An outrunner motor needs a roof that ties its magnet ring to the shaft and drives the propeller. Heights are in mm above the motor's underside.
- The shaft's seat is 5.53 across, from 21.5 to 26.5, above a collar. The joint is a permanent press fit.
- A steel ring, bore 31.3 and outside 34, ends at 22.5 and must run true.
- Inside the ring, 14 magnets 5 wide and 1.4 thick reach up to 20.5. They must be evenly spaced while they are glued.
- The stator is 28 across and ends at 20.5; its coils reach 23.
- The propeller's hub is 17 across and is pressed down at 27.5. It takes 0.43 N·m and mustn't slip.
- The coils need cooling air.
- Up to 17,000 rpm; 2,000 a year.

The press fit picks the alloy. An interference of 0.03 mm presses on the 10 mm boss with about 158 MPa and brings its bore to some 450 MPa of combined stress. Above 23.5 mm the roof backs the bore, and the stress there reaches some 480 MPa. 6061 would yield; 7075-T6, good for about 500 MPa, just holds.

True running comes from turning the bore and the ring's spigot in one chucking. The spigot is 31.28 mm across, 0.02 mm under the ring's bore, and its 29 mm inside clears the stator by 0.5 mm.

Fourteen notches, 5.1 mm wide, cut the spigot's lower end into fingers 5 mm long. They space the magnets and hold them upright, and the notches' ends set their height.

The roof's underside is at 23.5 mm, 0.5 mm above the coils. Six vents between 2.5 mm spokes let air through. On top, a 15 mm seat has twelve radial serrations, 0.3 mm deep, which bite into the hub so that the drive doesn't depend on smooth friction alone.

The model, in CadQuery:

```python
"""Bell cap."""

import math
import cadquery as cq

STATOR_D = 28
STATOR_H = 12
STATOR_Z = 8.5
STATOR_TOP = STATOR_Z + STATOR_H
POLES = 14
MAGNET_W = 5
AIR_GAP = 0.25
CAN_D, MAGNET_T, RING_Z, RING_H = 34, 1.4, 7.5, 15
RING_BORE = STATOR_D + 2 * (AIR_GAP + MAGNET_T)  # leaves the ring 1.35 of steel, which the magnets' flux brings near saturation
RING_TOP = RING_Z + RING_H
SPIGOT_H, SPIGOT_BORE, SPIGOT_PLAY, NOTCH_W = 7, 29, 0.02, MAGNET_W + 0.1
CAP_ROOF, CAP_RIM, CAP_TOP, RIM_BEVEL, BOSS_D, PROP_SEAT_D, SEAT_STEP = 23.5, 25, 27.5, 0.8, 10, 15, 0.5
SPOKES, SPOKE_W, VENT_FROM, VENT_TO, VENT_R = 6, 2.5, 8.5, 14.3, 1.6
SERRATIONS, SERRATION_DEPTH = 12, 0.3
COLLAR_H = 1
CAP_BORE = 5.5


def turned(profile):
    """A round piece, from the (radius, height) corners of its half section."""
    return cq.Workplane("XZ").polyline(profile).close().revolve(360, (0, 0), (0, 1))


SPIGOT_Z, SPIGOT_D, BOSS_Z = RING_TOP - SPIGOT_H, RING_BORE - SPIGOT_PLAY, STATOR_TOP + COLLAR_H
CAP_DOME = [(PROP_SEAT_D / 2, CAP_TOP), (PROP_SEAT_D / 2, CAP_TOP - SEAT_STEP), (SPIGOT_BORE / 2, CAP_RIM), (CAN_D / 2 - RIM_BEVEL, CAP_RIM), (CAN_D / 2, CAP_RIM - RIM_BEVEL)]
CAP_SPIGOT = [(SPIGOT_D / 2, SPIGOT_Z), (SPIGOT_D / 2, RING_TOP), (CAN_D / 2, RING_TOP)]


def cap_vents():
    return (
        cq.Workplane("XY")
        .circle(VENT_TO)
        .circle(VENT_FROM)
        .extrude(CAP_TOP)
        .cut(
            cq.Workplane("XY")
            .polarArray((VENT_FROM + VENT_TO) / 2, 0, 360, SPOKES)
            .rect(VENT_TO - VENT_FROM + 2, SPOKE_W)
            .extrude(CAP_TOP)
        )
        .edges("|Z")
        .fillet(VENT_R)
    )


cap = turned([*CAP_DOME, *reversed(CAP_SPIGOT), (SPIGOT_BORE / 2, SPIGOT_Z), (SPIGOT_BORE / 2, CAP_ROOF), (BOSS_D / 2, CAP_ROOF),
              (BOSS_D / 2, BOSS_Z), (CAP_BORE / 2 + 0.2, BOSS_Z), (CAP_BORE / 2, BOSS_Z + 0.2), (CAP_BORE / 2, CAP_TOP)])
cap = cap.cut(cap_vents())

# the fingers left between these notches space the magnets and keep them upright
notches = cq.Workplane("XY").polarArray(RING_BORE / 2, 0, 360, POLES).rect(6, NOTCH_W).extrude(STATOR_TOP)
cap = cap.cut(notches)

# serrations bite into the propeller's hub
serration = (
    cq.Workplane("XY")
    .box(PROP_SEAT_D + 1, SERRATION_DEPTH * math.sqrt(2), SERRATION_DEPTH * math.sqrt(2))
    .rotate((0, 0, 0), (1, 0, 0), 45)
    .translate((0, 0, CAP_TOP))
)
for i in range(SERRATIONS // 2):
    cap = cap.cut(serration.rotate((0, 0, 0), (0, 0, 1), i * 360 / SERRATIONS))

result = cap
```
